Open-topped case for a drone's slide-in battery; a welded lid closes it. Datum: middle of the tunnel's mouth, y inward, z = 0 on the tunnel's floor. Millimetres.

1. Tunnel: 29.4 wide and 12.4 high at the mouth, 28.3 × 11.3 at 57 deep. Level with its roof, the hull's tail overhangs the mouth by 4.7 in the middle and some 4 at x ±12.
2. Contents: pouch cell 25 × 40 × 8, which may swell by 1; upright contact board 25.2 × 8.8 × 0.8; charging board 26 × 10.4 with a USB socket at one side.
3. Two sprung contacts, 3.8 wide, press 2 N each on the contact board at x ±5, y 57.3, z 6.8.
4. The 1.2 thick floor has a latch window 6.8 wide from y 2.2 to 5.7, and a 1.9 wide keyway at x 12.2, 4.3 long from the mouth.
5. A thumb frees the pack with about 5 N. It must not go home upside down.
6. A charging plug's grip is 10.6 wide and must clear whatever stays outside the tunnel.
7. 100,000 a year.

The latch should cost no extra piece, so it is a tongue in the case's own floor, and ABS is springy enough for it. The tongue is 11 mm wide, 1.3 thick and 16 long. Pushed 15 mm from its root, it lifts the barb by about 0.7 mm at 5 N, with 24 MPa at the root. The thumb pad stands outside the mouth, 1 mm lower than the hull's underside, where a thumb finds it.

Walls are 1.0 mm and the inside is 9 mm high, which leaves the cell its millimetre. Ribs stand behind the contact board and take the springs' push; others locate the cell and the charging board. The socket's centre is 6.6 mm from the mouth, so the plug's grip clears the wider head by 1.3 mm.

A key under one side runs in the keyway; upside down, it meets the hull and stops the pack short of the contacts. Notches in the front wall let the contacts in, and ribs on the head's flanks give fingers a grip.

The model, in FreeCAD:

```python
"""Battery case. Its origin lies 44.5 inward of the tunnel's mouth and 9.4 below the tunnel's floor; +y runs inward."""

import FreeCAD as App
import Part
from FreeCAD import Vector
from math import atan2, copysign, cos, pi, radians, sin, tan

WALL, DRAFT = 1.0, 1.0
BLEND = WALL / 2
SHUT_OFF = 3  # the lean of an edge where steel shuts on steel in the mould
Z_KEEL = 8.2
BOARD_T = 0.8
KEEL = [(16.2, -44.5, 0), (15.3, 48, 8), (11.5, 59.25, 2.5)]
MOUTH_Y = KEEL[0][1]
PACK_FRONT = 14
PACK_HALF = 13.95
Z_PACK = 10.1
Z_LID = 20.1
PACK_HEAD = [(0, -50.6, 40), (11, -49.2, 2.5), (15.4, -45.6, 0.6), (15.4, MOUTH_Y, 0), (14.45, MOUTH_Y, 0)]
CELL, CELL_Y = (25, 40, 8), -11.2  # pouch cell 802540, with 1 mm free over it to swell in
TONGUE_ROOT = -31.4
TONGUE_TIP = -47.6
TONGUE_HALF = 5.5
TONGUE_T = 1.3
BARB_Y = -42.05
BARB_HEIGHT = 1.05
Z_TONGUE, Z_THUMB = Z_PACK + WALL - TONGUE_T, Z_KEEL - 1  # some 5 N on the thumb pad free the pack
GRIP_RIBS = 3
GRIP_D = 1.2
KEY_X, KEY_WIDTH, KEY_LENGTH = 12.2, 1.3, 4
GUARD_SIZE = (25.2, 8.8)
GUARD_Y = PACK_FRONT - WALL - 0.25
GUARD_REST = 1.4
CHARGER_SIZE = (26, 10.4)
CHARGER_Y = -37.9
Z_CHARGER = 14.2
USB_X = 13.7
USB_NOTCH = 8.5
CONTACT_X = 5
CONTACT_NOTCH = 5.1


def slope(angle):
    return tan(radians(angle))


def polar(r, angle, z=0):
    return Vector(r * cos(angle), r * sin(angle), z)


def both_sides(half):
    """A right half's corners and their mirror images."""
    return half + [(-x, y, r) for x, y, r in half[::-1] if x]


def closed(runs):
    """The wire through a chain of points and three-point arcs, joined by straight lines."""
    edges = []
    for run, after in zip(runs, runs[1:] + runs[:1]):
        if len(run) == 3:
            edges.append(Part.Arc(*run).toShape())
        edges.append(Part.LineSegment(run[-1], after[0]).toShape())
    return Part.Wire(edges)


def rounded(corners, least=0.3):
    """A plan from corners (x, y, radius); it gives its outline at any height and inset, with no radius under the least."""
    if sum(a[0] * b[1] - b[0] * a[1] for a, b in zip(corners, corners[1:] + corners[:1])) < 0:
        corners = corners[::-1]

    def outline(z, inset=0):
        runs = []
        for (x0, y0, _), (x, y, r), (x1, y1, _) in zip(corners[-1:] + corners, corners, corners[1:] + corners[:1]):
            before = atan2(y - y0, x - x0)
            turn = (atan2(y1 - y, x1 - x) - before + pi) % (2 * pi) - pi
            inward = before + turn / 2 + pi / 2
            corner = Vector(x, y, z) + polar(inset / cos(turn / 2), inward)
            radius = copysign(max(r - inset * copysign(1, turn), least), turn)
            centre = corner + polar(radius / cos(turn / 2), inward)
            runs.append([centre - polar(radius, inward + k * turn / 2) for k in (-1, 0, 1)] if r else [corner])
        return closed(runs)
    return outline


def oblong(x0, x1, y0, y1, r=0):
    return rounded([(x0, y0, r), (x1, y0, r), (x1, y1, r), (x0, y1, r)])


def drafted(plan, z0, z1, inset=0, draft=DRAFT):
    """The plan, raised or sunk from z0 to z1 and narrowing on its way."""
    return Part.makeLoft([plan(z0, inset), plan(z1, inset + abs(z1 - z0) * slope(draft))], True, True)


def peg(at, d, z0, z1, draft=DRAFT):
    """A round boss, d across at z0 and narrowing toward z1."""
    height, up = abs(z1 - z0), copysign(1, z1 - z0)
    return Part.makeCone(d / 2, d / 2 - height * slope(draft), height, Vector(*at, z0), Vector(0, 0, up))


def block(x0, x1, y0, y1, z0, z1):
    return Part.makeBox(abs(x1 - x0), abs(y1 - y0), abs(z1 - z0), Vector(min(x0, x1), min(y0, y1), min(z0, z1)))


def blended(plan, z0, z1, inset=WALL, draft=DRAFT, radius=BLEND):
    """The room in a shell, from its rim at z0, with a radius between its walls and its floor at z1."""
    room = drafted(plan, z0, z1, inset, draft)
    return room.makeFillet(radius, [e for e in room.Edges if abs(e.CenterOfMass.z - z1) < 0.001])


PACK_PLAN = rounded(both_sides([*PACK_HEAD, (PACK_HALF, PACK_FRONT, 1.6)]))
PACK_ROOM = rounded(both_sides([(0, -50.6, 40), (10.8, -49.2, 2.5), (14.45, -46, 1.5), (PACK_HALF, PACK_FRONT, 1.4)]), BLEND + 0.1)


def pack_pads(z0, z1):
    """Two pads that steady the pack in the tunnel's wider mouth."""
    return [drafted(oblong(s * 8, s * 11, MOUTH_Y + 0.3, MOUTH_Y + 4.3, 0.8), z0, z1, draft=30) for s in (1, -1)]


def pack_windows():
    """For the two contacts, and at the side for the charging lead."""
    windows = []
    for x in (CONTACT_X, -CONTACT_X):
        notch = oblong(x - CONTACT_NOTCH / 2, x + CONTACT_NOTCH / 2, GUARD_Y - 0.5, PACK_FRONT + 1)
        windows.append(drafted(notch, Z_LID, Z_PACK + 2.2, draft=SHUT_OFF))
    notch = oblong(USB_X - 1, USB_X + 1.5, CHARGER_Y - USB_NOTCH / 2, CHARGER_Y + USB_NOTCH / 2)
    windows.append(drafted(notch, Z_LID, Z_CHARGER + BOARD_T - 0.2, draft=SHUT_OFF))
    return windows


def make_battery_case():
    floor = Z_PACK + WALL
    case = drafted(PACK_PLAN, Z_LID, Z_PACK, draft=0.6)
    split = GUARD_Y - BOARD_T - 0.5
    for radius, end in ((BLEND, -60), (BLEND / 2, 20)):  # the smaller one lets the contact board stand on the floor
        room = blended(PACK_ROOM, Z_LID, floor, WALL, 0.6, radius)
        case = case.cut(room.common(block(-20, 20, split, end, floor - 1, Z_LID + 1)))
    parts = pack_pads(Z_PACK, Z_PACK - 0.5)

    # the slit round the latch's tongue
    slit = block(-TONGUE_HALF - 1, TONGUE_HALF + 1, TONGUE_TIP - 1, TONGUE_ROOT, Z_PACK, floor + BLEND)
    slit = slit.cut(block(-TONGUE_HALF, TONGUE_HALF, TONGUE_TIP, TONGUE_ROOT, Z_PACK, floor + BLEND))
    case = case.cut(slit)
    parts.append(block(-TONGUE_HALF, TONGUE_HALF, TONGUE_TIP, TONGUE_ROOT + 6, Z_PACK, Z_TONGUE))  # it is thicker than the floor, on past its root
    tip = Z_TONGUE - BARB_HEIGHT
    barb = [(BARB_Y, Z_TONGUE), (BARB_Y, tip), (BARB_Y + 0.6, tip), (BARB_Y + 3.2, Z_TONGUE), (BARB_Y, Z_TONGUE)]
    parts.append(Part.Face(Part.makePolygon([Vector(-3, y, z) for y, z in barb])).extrude(Vector(6, 0, 0)))
    parts.append(drafted(oblong(-4.8, 4.8, TONGUE_TIP + 0.1, MOUTH_Y - 0.7, 0.8), Z_TONGUE, Z_THUMB, draft=5))  # the thumb pad stands proud of the hull's underside

    (x0, y0, _), (x1, y1, _) = PACK_HEAD[1:3]
    for k in range(GRIP_RIBS):  # ribs for a pinch on the head's flanks
        share = (k + 1.2) / (GRIP_RIBS + 0.8)
        rib = peg((x0 + (x1 - x0) * share - 0.1, y0 + (y1 - y0) * share + 0.1), GRIP_D, Z_LID, Z_PACK, 0.6)
        parts += [rib, rib.mirror(Vector(0, 0, 0), Vector(1, 0, 0))]

    key = oblong(KEY_X - KEY_WIDTH / 2, KEY_X + KEY_WIDTH / 2, MOUTH_Y - 1.5, MOUTH_Y + KEY_LENGTH)
    parts.append(drafted(key, Z_PACK, Z_KEEL + 0.1))  # upside down, the pack stops with this on the tail, 7 short of the contacts
    for s in (1, -1):
        rear = CELL_Y - CELL[1] / 2 - 0.2
        parts.append(drafted(oblong(s * 6.8, s * 10, rear - 1.2, rear), floor, floor + 5))  # behind the cell
        back = CHARGER_Y - CHARGER_SIZE[1] / 2 - 0.1
        parts.append(drafted(oblong(s * 7.9, s * 9.1, back - 0.5, rear - 0.5), floor, Z_CHARGER))  # under and behind the charging board
        parts.append(drafted(oblong(s * 7.2, s * 9.8, back - 1.2, back), floor, floor + 5))
        behind = oblong(s * (GUARD_SIZE[0] / 2 - GUARD_REST), s * 13.3, GUARD_Y - BOARD_T - 1.2, GUARD_Y - BOARD_T)
        parts.append(drafted(behind, floor, Z_LID - 1.2, draft=0.6))  # the contacts press the contact board on these
    case = case.multiFuse(parts)
    for window in pack_windows():
        case = case.cut(window)
    return case.removeSplitter()


result = make_battery_case()
Part.show(result)
```
